- The steered part of a field robot's driven wheel: it turns on two kingpins and holds the wheel's bearings.
- Datum: where kingpin axis (z, up) and wheel axis (y, outward) cross.
- Fork on the axle: bush faces at z = ±23.1. Two 6 x 20 mm pins come in from above and below, as far as z = ±12.5, and are pressed into this part.
- Drive joint: 23 mm across in its rubber boot, from y = -20 to 20. It bends 38° either way in the horizontal plane.
- Wheel bearings: two of 8 x 22 x 7 mm, outer faces at y = 21 and 45.
- Steering arm: on the underside, z = -23, with an M5 screw at y = 33 and 3 mm dowels at x = ±8.5.
- Loads: 340 N upward at y = 32; 110 N at the steering arm.
- Mud and grit. Four a year.

The drive joint has to bend in the very place where the kingpins lie, so there can be no solid middle. The knuckle is a U on its side: two lugs reach round the joint, and a block outside it holds the bearings.

It is milled from 6061-T6. The lugs are 9 mm thick, from z = ±14 to ±23, which leaves 2.5 mm over the boot and 0.1 mm of float at each bush. The pins' ends clear the boot by 1 mm. A wheel load of 340 N bends the upper lug at its root with 340 × 21/405 = 18 MPa. Their ends are rounded to 15 mm radius about the kingpin, with a chamfer that leads them in between the bushes.

Both bearing seats are finished in one set-up, at 21.99 mm for a light press. An 18 mm bore between them leaves a shoulder for each outer ring. At 30 mm of width, 4 mm of wall stays beside the bearings.

The arm's thread is 8.5 mm deep and stops short of the bore. Two dowel holes take the steering force off the screw.

The model, in OpenSCAD:

```openscad
// Knuckle.

$fn = 96;

LEAD = 0.5;  // lead-in chamfer of bores and shaft ends
ARM_THREAD = 8.5;
PRESS = 0.02;  // holes for pins are reamed so much under size, and seats of wheel bearings half as much
CROSS_PIN = 3;
KINGPIN_D = 6;
KNUCKLE_W = 30;
KNUCKLE_H = 23;
KNUCKLE_GAP = 14;
KNUCKLE_Y = [21, 45];
KNUCKLE_LEAD = 0.8;
KNUCKLE_R = 4.5;
KNUCKLE_SPOT = 27;
KNUCKLE_BORE = 18;  // the bore leaves a shoulder between the wheel bearings
ARM_Y = (KNUCKLE_Y[0] + KNUCKLE_Y[1]) / 2;  // the steering arm's screw, between two dowels
DOWEL_X = 8.5;
DOWEL_IN = 5;
M5_PITCH = 0.8;
BEARING_608 = [8, 22, 7];  // bore, outer diameter, width
SIDES = [-1, 1];
eps = 0.01;

// A flat-bottomed or through hole down the local -Z, with a lead-in chamfer.
module bore(d, depth, lead = 0) {
    mouth = lead > 0 ? [[d / 2 + lead, eps], [d / 2 + lead, 0], [d / 2, -lead]] : [[d / 2, eps]];
    rotate_extrude()
        polygon(concat([[0, eps]], mouth, [[d / 2, -depth], [0, -depth]]));
}

// A blind tapped hole down the local -Z; the core hole runs three pitches further and ends in the drill's point.
module tapped(m, pitch, depth) {
    core = m - pitch;
    end = depth + 3 * pitch;
    rotate_extrude()
        polygon([[0, eps], [m / 2, eps], [m / 2, -depth], [core / 2, -depth], [core / 2, -end], [0, -end - 0.3 * core]]);
}

// A bar from start to end, with the two corners at its end rounded.
module round_ended(start, end, half) {
    hull() {
        translate([start, -half])
            square([1, 2 * half]);
        for (s = SIDES)
            translate([end - KNUCKLE_R, s * (half - KNUCKLE_R)])
                circle(KNUCKLE_R);
    }
}

// In y and z; stock carries it on past the lugs' ends.
module knuckle_side(stock = 0) {
    difference() {
        round_ended(-KNUCKLE_W / 2 - stock, KNUCKLE_Y[1], KNUCKLE_H);
        round_ended(-KNUCKLE_W / 2 - stock - 1, KNUCKLE_Y[0], KNUCKLE_GAP);
    }
}

module knuckle_blank() {
    r = KNUCKLE_W / 2;
    hull()
        for (y = [0, 2 * KNUCKLE_Y[1]])
            translate([0, y, 0])
                rotate_extrude()
                    polygon([
                        [0, -KNUCKLE_H], [r - KNUCKLE_LEAD, -KNUCKLE_H], [r, -KNUCKLE_H + KNUCKLE_LEAD],
                        [r, KNUCKLE_H - KNUCKLE_LEAD], [r - KNUCKLE_LEAD, KNUCKLE_H], [0, KNUCKLE_H]
                    ]);  // leads the lugs in between the bushes
}

module knuckle() {
    seat = BEARING_608[1];
    width = BEARING_608[2];
    difference() {
        intersection() {
            knuckle_blank();
            rotate([90, 0, 90])
                linear_extrude(2 * KNUCKLE_W, center = true)
                    knuckle_side(1);
        }

        // wheel bearings
        for (i = [0, 1])
            translate([0, KNUCKLE_Y[i], 0])
                rotate([-90 * SIDES[i], 0, 0])
                    bore(seat - PRESS / 2, width, LEAD);
        translate([0, KNUCKLE_Y[0] - eps, 0])
            rotate([-90, 0, 0])
                cylinder(d = KNUCKLE_BORE, h = KNUCKLE_Y[1] - KNUCKLE_Y[0] + 2 * eps);
        translate([0, KNUCKLE_Y[0], 0])
            rotate([90, 0, 0])
                cylinder(d = KNUCKLE_SPOT, h = KNUCKLE_R);

        // kingpins
        for (s = SIDES)
            mirror([0, 0, s < 0 ? 1 : 0])
                translate([0, 0, KNUCKLE_H])
                    bore(KINGPIN_D - PRESS, KNUCKLE_H, LEAD);

        // steering arm
        translate([0, ARM_Y, -KNUCKLE_H])
            rotate([180, 0, 0]) {
                tapped(5, M5_PITCH, ARM_THREAD);
                for (s = SIDES)
                    translate([s * DOWEL_X, 0, 0]) {
                        bore(CROSS_PIN - PRESS, DOWEL_IN + 1);
                        bore(CROSS_PIN - 0.3, DOWEL_IN + 2);
                    }
            }
    }
}

knuckle();
```
